This part carries a drone's 150 g camera between its roll and pitch motors; 100 a year. From the crossing of the axes, x is to the right and y aft.

Roll, ±30 degrees: the motor's face is at y = 51.5, with a 10 mm hollow shaft and four M2.5 threads on a 25 mm circle. A fixed 48 mm drum surrounds it from y = 52.5 aft, with a stop lug on top, 12 degrees wide and 2.5 mm high.

Pitch, ±90 degrees: the case spans x = -16.5 to 27.5 and sweeps 36 mm aft. Its motor, 26 mm across, mounts at x = -35 by four M2.5 threads on a 19 mm circle. Opposite, a 23 mm bearing carrier with a 24 mm O-ring lies at x = 31.5 to 38. Stop lugs on the case's left face, at 15.5 to 19.5 mm radius, span 106 to 124 degrees either side of aft.

Leads up to 2 mm thick run from the roll shaft to both sides, protected from spray. Two separate pieces close the openings for them: a 1.5 mm cover in front of the roll shaft, on two 2.2 mm screws 19 mm above and below the roll axis, and a cap outside the bearing, at x = 45.5, with one such screw from above.

Leads have to reach both sides of the camera under cover, so I make hub, two arms and two pods as one piece with 6 mm channels inside. Sintered PA12 forms these bent channels without tools.

The hub's front lies at y = 39, 3 mm clear of the camera's sweep. Its rim laps 2.5 mm over the drum with a 0.8 mm gap, which sheds spray without rubbing where the rim is whole. A slot of ±41 degrees in the underside of the rim meets the 12-degree lug at 35 degrees of roll. On top, where the brief has the lug, this slot would take the rim away over 82 degrees, and spray would fall through the 1 mm gap between hub and drum onto the roll motor. Underneath, the slot's ends stay 14 degrees below the level of the roll axis even at 35 degrees of roll, so the rim covers the top at every roll angle. I ask the drum's designer to turn the lug by 180 degrees to the underside, at the same size. The two pieces have to change together: with the lug on top, the rim doesn't go over the drum.

The left pod has a 3 mm end wall and a shallow 25.2 mm pocket that centres the motor's base. A stop of ±11 degrees on its rim meets the case's lugs at 95 degrees of pitch.

The right pod is bored to 23.8 mm. It squeezes the O-ring lightly, so the bearing finds the motor's axis by itself. The arms are 16 mm deep, which leaves 5 mm of nylon above and below each channel.

The part in build123d (millimetres):

```python
"""Yoke. Hub, two hollow arms, the motor pod and the idler pod."""

import math
from build123d import *

M2_CLEAR = 2.4
M25_CLEAR = 2.9
SMALL_PILOT = 1.7  # for 2.2 thread-forming screws
DAMPER_LENGTH = 8
LEAD_IN = 0.3
PLATE_T = 3
ROLL_MOTOR = dict(d=40, length=18, base=4.5, face=4, core=35, stack=5, shaft=10, bore=8, nose=2.5, bearing=(15, 3), thread=2.5, circle=22, bell_thread=2.5, bell_circle=25)
PITCH_MOTOR = dict(d=26, length=18.5, base=4.5, face=4, core=21, stack=5, shaft=6, bore=4, nose=0.8, bearing=(10, 3), thread=2.5, circle=19, bell_thread=2, bell_circle=14)
BASE_INSET, PILOT_H, PILOT_PLAY = 1, 2, 0.2  # a base is that much smaller than its bell; a pocket centres it
HOUSING = [(36.5, -89), (69, -33), (69, 35), (20, 84)]
GIMBAL = (-5, -176.5, 85)
DRUM_D = 48
DRUM_BACK = 7
DRUM_Y = HOUSING[0][1] - PLATE_T - DAMPER_LENGTH - GIMBAL[1]
HUB_D, HUB_FRONT, HUB_REAR, HUB_ROOM, HUB_FLOOR, HUB_COVER_T = 53, 39, 55, 44, 3, 1.5
HUB_SEAT = DRUM_Y - DRUM_BACK - ROLL_MOTOR["length"]
LABYRINTH, HUB_COVER_SEAT = 0.8, HUB_FRONT + 1 + HUB_COVER_T
ROLL_RANGE, PITCH_RANGE, OVERTRAVEL = 30, 90, 5
ROLL_LUG_HALF, HUB_SCREWS = 6, [(0, -HUB_ROOM / 2 + 3), (0, HUB_ROOM / 2 - 3)]
MOTOR_POD, MOTOR_POD_D, POD_END = (-38, -17.5), 30, 3
IDLER_POD, IDLER_POD_D = (28.5, 47), 27
YOKE_T, CHANNEL_D = 16, 6
MOTOR_ARM = [(-37.5, 8), (-37.5, 14), (-26.4, HUB_REAR), (-15, HUB_REAR), (-17.5, HUB_FRONT), (-24.5, 14), (-24.5, 8)]
IDLER_ARM = [(45.3, 8), (45.3, 13), (41, 44), (26.4, HUB_REAR), (15, HUB_REAR), (15, HUB_FRONT), (27, HUB_FRONT), (31, 35.5), (34, 13), (34, 8)]
MOTOR_CHANNEL, IDLER_CHANNEL = [(-31.5, 11), (-24, 39.5), (-17, 44.5)], [(40.8, 10), (36.5, 37), (30, 44), (17, 44.5)]
CASE_X = (-16.5, 27.5)
LUG_RADII = (15.5, 19.5)
LUG_ANGLE = 25
LUG_HALF = 9
STUB_FLANGE = 20
STUB_SHOULDER = 4.5
BEARING_X = CASE_X[1] + STUB_SHOULDER
CARRIER_X = BEARING_X - 0.5
POD_BORE = 23.8
POD_CAP_T, POD_SCREW_X, POD_SCREW_Z = 1.5, 41.8, IDLER_POD_D / 2 - 0.5
cos, sin = (lambda a: math.cos(math.radians(a))), (lambda a: math.sin(math.radians(a)))
BOTTOM, TOP = (Align.CENTER, Align.CENTER, Align.MIN), (Align.CENTER, Align.CENTER, Align.MAX)
FORE = (0, -1, 0)
LEFT = (-1, 0, 0)
SUB = Mode.SUBTRACT


def polar(radius, angle):
    return radius * cos(angle), radius * sin(angle)


def bolt_circle(diameter, start=45):
    return [polar(diameter / 2, start + 90 * k) for k in range(4)]


def outline(points):
    """A face within these corners, whichever way they run."""
    area = sum(a[0] * b[1] - b[0] * a[1] for a, b in zip(points, [*points[1:], points[0]]))
    return Face(Wire.make_polygon(points if area > 0 else points[::-1]))


def strip(a, b, width):
    """A round-ended strip from a to b."""
    a, b = Vector(a), Vector(b)
    with BuildSketch() as sketch:
        with Locations((a + b) / 2):
            SlotCenterToCenter((b - a).length, width, rotation=math.degrees(math.atan2((b - a).Y, (b - a).X)))
    return sketch.sketch


def sector(inner, outer, start, end):
    middle = (start + end) / 2
    arcs = [Edge.make_three_point_arc(*(polar(r, a) for a in angles)) for r, angles in ((outer, (start, middle, end)), (inner, (end, middle, start)))]
    return Face(Wire([arcs[0], Edge.make_line(polar(outer, end), polar(inner, end)), arcs[1], Edge.make_line(polar(inner, start), polar(outer, start))]))


def rod(a, b, d, end_d=None):
    a, b = Vector(a), Vector(b)
    plane, length = Plane(a, z_dir=b - a), (b - a).length
    return Solid.make_cone(d / 2, end_d / 2, length, plane) if end_d else Solid.make_cylinder(d / 2, length, plane)


def flat_seat(d, depth):
    """A shallow round seat with a flat floor and a lead-in at its mouth."""
    Cylinder(d / 2, depth, align=TOP, mode=SUB)
    Cone(d / 2 - LEAD_IN, d / 2 + LEAD_IN, 2 * LEAD_IN, align=TOP, mode=SUB)


def lead_in(mouth, inward, d):
    """The chamfer at the mouth of a bore."""
    return rod(mouth, Vector(mouth) + Vector(inward) * 2 * LEAD_IN, d + 2 * LEAD_IN, d - 2 * LEAD_IN)


PITCH_SCREWS = bolt_circle(PITCH_MOTOR["circle"])
ROLL_FACE = lambda y: Plane((0, y, 0), x_dir=(1, 0, 0), z_dir=FORE)  # x right, y up
PITCH_FACE = lambda x: Plane.YZ.offset(x)  # x aft, y up


def hub_room(gap=0):
    """The hollow of the hub, with a flat where the motor arm joins it."""
    with BuildSketch() as room:
        Circle(HUB_ROOM / 2 - gap)
        split(bisect_by=Plane.YZ.offset(MOTOR_POD[1] + 0.5 + gap))
    return room.sketch


swing = ROLL_RANGE + OVERTRAVEL + ROLL_LUG_HALF
stop_half = 90 + LUG_ANGLE - LUG_HALF - PITCH_RANGE - OVERTRAVEL
with BuildPart() as yoke:
    with BuildSketch():
        add(outline(MOTOR_ARM))
        add(outline(IDLER_ARM))
    extrude(amount=YOKE_T / 2, both=True)
    with BuildSketch(ROLL_FACE(HUB_REAR)):
        Circle(HUB_D / 2)
    extrude(amount=HUB_REAR - HUB_FRONT)
    for (x0, x1), d in ((MOTOR_POD, MOTOR_POD_D), (IDLER_POD, IDLER_POD_D)):
        with BuildPart() as pod:
            add(rod((x0, 0, 0), (x1, 0, 0), d))
            fillet(pod.edges().filter_by(GeomType.CIRCLE), 0.5)
    with BuildSketch(PITCH_FACE(MOTOR_POD[1])):  # pitch stop
        add(sector(MOTOR_POD_D / 2 - 1, LUG_RADII[1] + 1, -stop_half, stop_half))
    extrude(amount=-7.5)
    with BuildSketch(ROLL_FACE(HUB_SEAT)):  # the hub laps over the drum
        Circle(DRUM_D / 2 + LABYRINTH)
        add(sector(DRUM_D / 2, HUB_D, 270 - swing, 270 + swing))  # roll stop, on the underside: the rim stays whole on top, against spray
    extrude(amount=-HUB_D, mode=SUB)
    with BuildSketch(ROLL_FACE(HUB_SEAT - HUB_FLOOR)):  # room for the leads
        add(hub_room())
    extrude(amount=HUB_SEAT - HUB_FLOOR - HUB_FRONT, mode=SUB)
    with BuildSketch(ROLL_FACE(HUB_SEAT - HUB_FLOOR)):
        with Locations(*HUB_SCREWS):
            Circle(3.5)
    extrude(amount=HUB_SEAT - HUB_FLOOR - HUB_COVER_SEAT)
    with Locations(ROLL_FACE(HUB_FRONT).location):
        with Locations(*HUB_SCREWS):
            Hole(SMALL_PILOT / 2, 9)
            Cylinder(3.6, HUB_COVER_SEAT - HUB_FRONT, align=TOP, mode=SUB)
        Hole((ROLL_MOTOR["shaft"] + PILOT_PLAY) / 2, HUB_REAR - HUB_FRONT)
        with Locations(*bolt_circle(ROLL_MOTOR["bell_circle"])):
            Hole(M25_CLEAR / 2, HUB_REAR - HUB_FRONT)
    add(lead_in((0, HUB_SEAT, 0), FORE, ROLL_MOTOR["shaft"] + PILOT_PLAY), mode=SUB)
    add(rod((MOTOR_POD[0] + POD_END + PILOT_H, 0, 0), (0, 0, 0), PITCH_MOTOR["d"] + 1), mode=SUB)
    with Locations(PITCH_FACE(MOTOR_POD[0] + POD_END + PILOT_H).location):
        flat_seat(PITCH_MOTOR["d"] - BASE_INSET + PILOT_PLAY, PILOT_H)
    with Locations(PITCH_FACE(MOTOR_POD[0]).location), Locations(*PITCH_SCREWS):
        Hole(M25_CLEAR / 2, POD_END + 1)
    add(rod((0, 0, 0), (IDLER_POD[1], 0, 0), STUB_FLANGE + 1), mode=SUB)
    add(rod((CARRIER_X, 0, 0), (IDLER_POD[1], 0, 0), POD_BORE), mode=SUB)
    add(rod((IDLER_POD[1] - POD_CAP_T, 0, 0), (IDLER_POD[1] + 1, 0, 0), IDLER_POD_D + 1), mode=SUB)
    add(lead_in((IDLER_POD[1] - POD_CAP_T, 0, 0), LEFT, POD_BORE), mode=SUB)
    add(lead_in((MOTOR_POD[1], 0, 0), LEFT, PITCH_MOTOR["d"] + 1), mode=SUB)
    add(lead_in((0, HUB_REAR, 0), FORE, DRUM_D + 2 * LABYRINTH), mode=SUB)
    add(rod((POD_SCREW_X, 0, 0), (POD_SCREW_X, 0, IDLER_POD_D), M2_CLEAR), mode=SUB)
    with Locations((POD_SCREW_X, 0, POD_SCREW_Z)):
        Cylinder(2.4, 2, align=BOTTOM, mode=SUB)
    for points in (MOTOR_CHANNEL, IDLER_CHANNEL):
        with BuildSketch():
            for a, b in zip(points, points[1:]):
                add(strip(a, b, CHANNEL_D))
        extrude(amount=CHANNEL_D / 2, both=True, mode=SUB)

result = yoke.part
```
